This is the floor of a turning desk robot's body. Heights are from the desk; x is to the right and y to the back of the turning axis.

- Below: a fixed foot, radius 63.5, top at 7. It must not rub.
- Centre: the outer ring of a 30 x 42 x 7 bearing, lower face at 9.5, with a retaining plate on three screws at radius 26.5. A gear wheel of radius 29.6 turns above 20.5.
- Three snap-in glide pads with 4 mm stems at radius 45.
- Above: the body shell and its side covers, together 180 x 149 with 2 mm walls, end at 19. Under the covers the shell's own side walls are flat: their outer faces lie at x ±71.2 beside the axis, lean in by 6.5° and draw in by 2° toward the back. The shell is screwed on from below at (±73.5, -14) and (±71.7, 36).
- A deck with battery and boards rests at 29 on four points, x ±51, y -33 and 36, held by 2.5 x 10 tapping screws through its 2 mm floor. Its collars fit the right front point closely, and the right back one with 0.5 mm of play along y. Round the left two they have 0.6 mm, and the shell catches the deck after 0.3 mm.
- A sensor is screwed on at (0, 47), height 16.

If the robot falls off a desk, the deck pushes sideways with some 900 N before the shell helps. Battery housing: UL 94 V-0. We need 2,000 a year.

The fall decides the inside. Four bare pillars, 7 mm thick at the root, would at best each take 225 N at 19 mm above the floor: 4,275 N mm on 33 mm³, or 130 MPa, more than twice what PC-ABS bears. But the left two stand free in the deck's collars. Less the screws' friction, a push along x falls on the right two, with 450 N and 259 MPa each, and one along y on the right front pillar alone, with 900 N and 518 MPa. So a wall joins the two pillars of each side and runs out into the rim, and a gusset crosses each pillar. They pass the push into the floor as shear: 900 N on one wall, 78 mm long at its crest and 1.2 mm thick, make some 10 MPa. The weak spot is the last 1.7 mm of the pillar, above the wall. Without the help of its steel screw, 900 N would make 34 MPa of shear there, about all that PC-ABS bears, so the drop test must judge this too. The pillars are cored from both ends to keep their walls even.

The part is moulded in PC-ABS V-0 with a 2 mm floor at height 8, which leaves 1 mm over the foot. The bearing's pocket is drafted, but nine lands without draft hold the ring in a light press fit.

A lip 2 mm high rises inside the edge of the shell and its covers and overlaps the joint, with gaps where the shell's flat side walls cross it. The shell's screws sit in wells, with their heads sunk from below. Six ribs run outward from the bearing's housing and stiffen the floor. Most rib and boss roots are sharp, which a drop test must judge.

The model, in build123d:

```python
"""Dish."""

import functools
import math
from build123d import *

WALL = 2
THIN = 2
SKIRT_Z = 19
PLATE_Z, PLATE_SLOPE = 137, 6  # the flat of the shoulders
BODY = ((SKIRT_Z, 0, 90, -69, 3, 80, 2.7, 3.6, 0),
        (42, 1, 87, -68, 8, 74, 2.7, 3.7, 0),
        (83, 3, 80, -61, 13, 63, 3.0, 3.8, 0),
        (112, 4, 68, -56, 17, 56, 3.7, 4.0, 0),
        (135, 6.5, 57, -53, 20, 45, 4.4, 4.2, 0),
        (136.5, PLATE_SLOPE, 48, -38, 12, 38, 4.0, 4.0, 0),
        (PLATE_Z, PLATE_SLOPE, 37, -22, 4, 29, 3.8, 3.8, 0))
DISH_Z = 8
DISH = ((DISH_Z, 0, 64, -64, 0, 64, 2, 2, 0), (10.5, 0, 84, -68, 2, 76, 2.5, 3.2, 0), BODY[0])
DISH_ROOM = ((DISH_Z + WALL, 0, 62, -62, 0, 62, 2, 2, 0), (12.5, 0, 83.5, -64.5, 2, 73.5, 2.5, 3.2, 0), (22, 0, 86, -65, 3, 76, 2.8, 3.7, 0))
ROUND = [k * math.pi / 20 for k in range(40)]
DRAFT = 1
CORNER_R, ROOT_R = WALL / 2, WALL / 4  # inside corners between walls, and the roots of lips and low rings
SIDE_X = 71.2
SIDE_LEAN = 6.5
SIDE_TOE = 2
BOSS = 5.4
CLEAR = 2.8
SMALL_BOSS = 4.8
STIFF_PILOT, STIFF_SMALL_PILOT = 2.15, 1.9  # for tapping screws of 2.5 and 2.2 in this stiff plastic
SKIRT_SCREWS = ((73.5, -14), (71.7, 36), (-73.5, -14), (-71.7, 36))
BEARING_OD = 42
BEARING_B = 7
BEARING_Z = 9.5
BEARING_TOP = BEARING_Z + BEARING_B
RETAINER_R = 26.5
RETAINER_BORE = 39.4
GLIDE_R = 45
GLIDE_STEM = 4
GLIDE_L = 4.8
INDEX_SCREW = 47
INDEX_Z = 16
DECK_Z = 29
PILLAR_X, PILLAR_YS, PILLAR_D = 51, (-33, 36), 6.2
DECK_SCREWS = [(x, y) for x in (PILLAR_X, -PILLAR_X) for y in PILLAR_YS]
BRACE_T, BRACE_TOP = 1.2, DECK_Z - 1.7  # the pillars' walls and gussets
BRACE_IN, BRACE_OUT, BRACE_FRONT, BRACE_BACK = 40, 27, 45, 65  # how far their feet reach: the walls run out in the dish's rim
OVER = Rot(180, 0, 0)


def tan(degrees):
    return math.tan(math.radians(degrees))


def polar(radius, first, count=3):
    return [Pos((Rot(0, 0, first + 360 * k / count) * Pos(radius, 0, 0)).position) for k in range(count)]


def side_at(side):
    """The outer face of the shell's flat side wall: z points out of the robot, y up."""
    lean, toe = math.radians(SIDE_LEAN), math.radians(SIDE_TOE)
    out = side * math.cos(lean) * math.cos(toe), math.cos(lean) * math.sin(toe), math.sin(lean)
    return Plane((side * SIDE_X, 0, SKIRT_Z), (-math.sin(toe), side * math.cos(toe), 0), out).location


def faired(rows, u):
    """The row at u, 0 to 1, of the B-spline that the rows control."""
    degree = min(3, len(rows) - 1)
    spans = len(rows) - degree
    knots = [0] * degree + [k / spans for k in range(spans + 1)] + [1] * degree
    first = min(max(int(u * spans), 0), spans - 1)
    mix = list(rows[first:first + degree + 1])
    for level in range(1, degree + 1):
        for j in range(degree, level - 1, -1):
            share = (u - knots[first + j]) / (knots[first + j + 1 + degree - level] - knots[first + j])
            mix[j] = [a + (b - a) * share for a, b in zip(mix[j - 1], mix[j])]
    return mix[degree]


def on_row(row, turn):
    z, slope, half, front, widest, back, n_front, n_back, arch = row
    sin, cos = math.sin(turn), math.cos(turn)
    n = n_back if cos > 0 else n_front
    reach = (abs(sin) ** n + abs(cos) ** n) ** (-1 / n)
    y = widest + (back - widest if cos > 0 else widest - front) * reach * cos
    return Vector(half * reach * sin, y, z + y * tan(slope) + arch * max(-reach * cos, 0) ** 3)


def ring(points, at=Location()):
    return Wire([Edge.make_spline([(at * Pos(p)).position for p in points], periodic=True, parameters=list(range(len(points) + 1)))])


def outline(row, inset, z, seen=Location()):
    """A row's outline seen along z of the frame given, drawn in by inset and laid at height z."""
    points = []
    for turn in ROUND:
        a, p, b = [(seen * Pos(on_row(row, turn + step))).position for step in (-0.01, 0, 0.01)]
        points.append(Vector(p.X, p.Y, z) + Vector(b.Y - a.Y, a.X - b.X, 0).normalized() * inset)
    return ring(points)


def plug(row, inset, z0, z1, draft=0, seen=Location()):
    """That outline as a solid from z0 to z1, narrowing by the draft."""
    return Solid.make_loft([outline(row, inset, z0, seen), outline(row, inset + abs(z1 - z0) * tan(draft), z1, seen)], ruled=True)


@functools.cache
def skin(rows, wall=0, count=25, below=None, above=None, at=Location()):
    """The solid inside the rows, less a wall (a size, or a function of the place). It runs straight on to the heights below and above, in the frame at."""
    rings = []
    for k in range(count):
        row, before, after = [faired(rows, k / (count - 1) + step) for step in (0, -1e-4, 1e-4)]
        points = []
        for turn in ROUND:
            p = on_row(row, turn)
            normal = (on_row(after, turn) - on_row(before, turn)).cross(on_row(row, turn + 1e-3) - on_row(row, turn - 1e-3)).normalized()
            points.append(p - normal * (wall(p) if callable(wall) else wall))
        if k == 0 and below is None or k == count - 1 and above is None:  # a closed end is flat
            lift = sum(p.Z - p.Y * tan(row[1]) for p in points) / len(points)
            points = [Vector(p.X, p.Y, lift + p.Y * tan(row[1])) for p in points]
        rings.append([(at * Pos(p)).position for p in points])
    for end, height in ((0, below), (-1, above)):
        if height is not None:
            runs = [(p, p - q, (height - p.Z) / (p.Z - q.Z)) for p, q in zip(rings[end], rings[1 if end == 0 else -2])]
            n = math.ceil(min(steps for *_, steps in runs))
            more = [[p + step * (k + (steps - n) * (k / n) ** 2) for p, step, steps in runs] for k in range(1, n + 1)]
            rings = more[::-1] + rings if end == 0 else rings + more
    return Solid.make_loft([ring(points) for points in rings])


def slab(at, z0, z1, size=400):
    return Solid.make_box(size, size, z1 - z0, Plane(at * Pos(-size / 2, -size / 2, z0)))


def post(d, height, draft=DRAFT):
    """A boss or core pin that stands on z = 0 and is d across at its tip."""
    return Solid.make_cone(d / 2 + height * tan(draft), d / 2, height)


def rod(d, z0, z1):
    return Solid.make_cylinder(d / 2, z1 - z0, Plane.XY.offset(z0))


def pilot(d, depth):
    """A drafted hole that is d across at z = 0 and goes down from there."""
    return OVER * Solid.make_cone(d / 2, d / 2 - depth * tan(0.6), depth)


def brace(foot, crest):
    """A drafted rib along x under the deck: where its foot and its crest begin and end."""
    with BuildPart() as rib:
        for z, (start, end) in ((DISH_Z, foot), (BRACE_TOP, crest)):
            with BuildSketch(Plane(((start + end) / 2, 0, z))):
                Rectangle(end - start, BRACE_T + 2 * (BRACE_TOP - z) * tan(0.6))
        loft(ruled=True)
    return rib.part


def pillar_braces():
    """A wall joins the two pillars of each side, and a gusset crosses each pillar. In a fall they pass the deck's load into the floor as shear."""
    (front, back), stub = PILLAR_YS, PILLAR_D / 2 + 1.5
    with BuildPart() as braces:
        with GridLocations(2 * PILLAR_X, 0, 2, 1):
            add(Rot(0, 0, 90) * brace((front - BRACE_FRONT, back + BRACE_BACK), (front - stub, back + stub)))
        with Locations(*[Pos(x, y) * Rot(0, 0, 180 * (x < 0)) for x, y in DECK_SCREWS]):
            add(brace((-BRACE_IN, BRACE_OUT), (-stub, stub)))
        add(skin(DISH, WALL / 2, 9, above=DECK_Z), mode=Mode.INTERSECT)
    return braces.part


floor, bore = DISH_Z + WALL, BEARING_OD / 2
wells = [Pos(x, y, SKIRT_Z - 12) for x, y in SKIRT_SCREWS]  # for the shell's screws
with BuildPart() as room:
    add(skin(DISH_ROOM, count=9))
    add([at * post(9, 12) for at in wells], mode=Mode.SUBTRACT)
    add(Pos(0, 0, floor - 0.5) * post(2 * (bore + WALL), BEARING_TOP - floor + 0.3), mode=Mode.SUBTRACT)  # housing of the bearing
    fillet([edge for face in room.faces() if face.center().Z < BEARING_TOP for wire in face.inner_wires() for edge in wire.edges()], CORNER_R)
with BuildPart() as dish:
    add(skin(DISH, count=9))
    add(plug(BODY[0], WALL + 0.8, SKIRT_Z - 0.5, SKIRT_Z + 2, DRAFT))  # lip inside the shell
    fillet(dish.edges(Select.NEW), ROOT_R)
    for side in (1, -1):
        add(slab(side_at(side), -WALL - 0.4, 0.5) & slab(Location(), SKIRT_Z, DECK_Z), mode=Mode.SUBTRACT)
    add(room.part, mode=Mode.SUBTRACT)
    with Locations((0, 0, floor - 0.5)):
        with PolarLocations(RETAINER_R, 3, 60):
            add(post(BOSS + 2, BEARING_TOP - floor + 0.5))
        with Locations(*polar(GLIDE_R, 30)):
            add(post(GLIDE_STEM + 3.4, DISH_Z + GLIDE_L - floor + 0.5))
        with Locations((0, INDEX_SCREW)):
            add(post(SMALL_BOSS, INDEX_Z - floor + 0.5))
        with Locations(*DECK_SCREWS):
            add(post(PILLAR_D, DECK_Z - floor + 0.5, 1.2))
    with BuildSketch(Plane.XY.offset(floor - 0.5)):
        with PolarLocations(42, 6):
            Rectangle(39, 1.4)
    extrude(amount=3.4, taper=DRAFT)
    add(pillar_braces())
    with Locations(*wells):
        add([post(5.5, 12 - THIN), rod(CLEAR, 0, 13)], mode=Mode.SUBTRACT)
    with BuildSketch(Plane.XZ):  # pocket of the 6806, with a shoulder and a lead-in
        Polygon((0, 0), (RETAINER_BORE / 2, 0), (RETAINER_BORE / 2, BEARING_Z), (bore + 0.15, BEARING_Z), (bore + 0.25, BEARING_TOP - 0.7), (bore + 0.7, BEARING_TOP), (0, BEARING_TOP), align=None)
    revolve(axis=Axis.Z, mode=Mode.SUBTRACT)
    with BuildSketch(Plane.XZ):  # nine lands without draft are its seat, a light press fit
        Polygon((bore - 0.03, BEARING_Z), (bore + 1, BEARING_Z), (bore + 1, BEARING_TOP - 0.9), (bore + 0.4, BEARING_TOP - 0.9), (bore - 0.03, BEARING_TOP - 1.6), align=None)
    land = revolve(axis=Axis.Z, revolution_arc=8, mode=Mode.PRIVATE)
    with PolarLocations(0, 9, 10):
        add(land)
    with Locations(*[Pos(0, 0, BEARING_TOP) * at for at in polar(RETAINER_R, 60)], (0, INDEX_SCREW, INDEX_Z)):
        add(pilot(STIFF_SMALL_PILOT, 6.6), mode=Mode.SUBTRACT)
    with Locations(*polar(GLIDE_R, 30)):
        add(rod(GLIDE_STEM, 0, BEARING_TOP), mode=Mode.SUBTRACT)
    with Locations(*DECK_SCREWS):  # the pillars are cored from both ends
        add([Pos(0, 0, DECK_Z) * pilot(STIFF_PILOT, 9.3), Pos(0, 0, DISH_Z) * post(2.6, DECK_Z - DISH_Z - 11.3)], mode=Mode.SUBTRACT)

result = dish.part
```
